The moving half of a magnetic rudder drive on a small flying toy: it holds the magnet inside a fixed coil and carries the rudder behind it. Datum: hinge axis, at the coil's centre; y aft.

- Hinge: two steel pins of 1.3 mm. Each leaves the space from 6.0 to 7.4 mm above or below the centre.
- Magnet: 3 mm diameter, 3 mm long, centred on the hinge, axis across the bird.
- Coil: 5 mm bore, y -1.5 to 1.5. Ahead of it the coil's cup has its floor at y -2.6.
- Cup: rim at y 1.5, 8.6 mm across.
- Rudder: foam sheet, 1.2 mm thick.
- Swing: 25 degrees each way, stopped soon after.
- Torque is only 0.1 mN m, so friction must be very low.
- 100,000 a year.

With 0.1 mN m to spend, the hinge must be loose and the part light. It is one nylon moulding with 1.45 mm bores on the 1.3 mm pins. The two eyes are 1 mm thick and have 0.2 mm of float on either side.

A ring of 4.3 mm outside and 1.2 mm width holds the magnet. It swings inside the 5 mm coil with 0.27 mm to spare at its edges and stays clear of the cup's floor.

An upright bar at y 2.4 to 3.6 joins ring, eyes and fork outside the coil. It is 2.6 mm wide, so its front edge meets the cup's rim at about 28 degrees. That makes the end stop without another feature.

Behind the bar a fork 5 mm high grips the rudder over 4.3 mm. Its 1.3 mm slot leaves room for glue, and its mouth is chamfered so that the soft sheet slides in.

The part in build123d (millimetres):

```python
"""Rudder yoke. The hinge is its z axis; the ring carries the magnet, the fork the rudder, and the bar stops on the cup's rim."""

from build123d import *

DRAFT = 0.6  # small mouldings
PLAY = 0.1  # end float of a 1.2 mm link that runs on the same kind of pin elsewhere; the yoke's own is YOKE_FLOAT
GLUE = 0.1  # play of glued seats
LEAD_IN, MOUTH = 0.15, 0.3  # chamfers of running bores, and of sockets and forks
LINK_T = 1.2
CHEEK = 0.7  # of the actuator's forks
SHEET = 1.2
MAGNET_D = 3
PIVOT_BOSS_H = 6
YOKE_T = 1
YOKE_EYE = 1.45
YOKE_EYE_D = 2.7
FORK_L, FORK_H = 5.5, 5
YOKE_BAR, YOKE_BAR_T, RING_D, RING_W = 2.4, 1.2, 4.3, 1.2
SHORT_JOURNAL = LINK_T + 2 * PLAY
YOKE_FLOAT = (SHORT_JOURNAL - YOKE_T) / 2
YOKE_H = PIVOT_BOSS_H + YOKE_FLOAT + YOKE_T
GRIP = SHEET + GLUE


def across(y):
    """The plane across the bird at y; it looks forward."""
    return Plane.XZ.offset(-y)


def bore_mouth(part, d, z):
    """The rims of the bores of that diameter, at that height."""
    return part.edges().filter_by(GeomType.CIRCLE).filter_by(lambda e: abs(e.radius - d / 2) < 0.001 and abs(e.arc_center.Z - z) < 0.001)


back = YOKE_BAR + YOKE_BAR_T
with BuildPart() as yoke:
    with BuildSketch(Plane.YZ):
        with Locations((YOKE_BAR, 0)):
            Rectangle(YOKE_BAR_T, 2 * YOKE_H, align=(Align.MIN, Align.CENTER))
    extrude(amount=SHEET / 2 + CHEEK, both=True)
    for z in (YOKE_H - YOKE_T, -YOKE_H):
        with BuildSketch(Plane.XY.offset(z)):
            Circle(YOKE_EYE_D / 2)
            Rectangle(YOKE_EYE_D, back, align=(Align.CENTER, Align.MIN))
            Circle(YOKE_EYE / 2, mode=Mode.SUBTRACT)
        extrude(amount=YOKE_T)
    with BuildSketch(Plane.YZ):
        Circle(RING_D / 2)
        Rectangle(back, RING_D / 2, align=(Align.MIN, Align.CENTER))
        Circle((MAGNET_D + GLUE) / 2, mode=Mode.SUBTRACT)
    extrude(amount=RING_W / 2, both=True)
    with BuildSketch(Plane.YZ):
        with Locations((back, 0)):
            Rectangle(FORK_L - YOKE_BAR_T, FORK_H, align=(Align.MIN, Align.CENTER))
    extrude(amount=SHEET / 2 + CHEEK, both=True)
    with BuildSketch(across(back)):
        Rectangle(GRIP, 2 * YOKE_H)
    extrude(amount=-FORK_L, taper=-DRAFT, mode=Mode.SUBTRACT)
    chamfer(yoke.edges().filter_by(Axis.Z).group_by(Axis.Y)[-1].sort_by(lambda e: abs(e.center().X))[:2], MOUTH)
    chamfer([edge for z in (YOKE_H, -YOKE_H) for edge in bore_mouth(yoke, YOKE_EYE, z)], LEAD_IN)

result = yoke.part
```
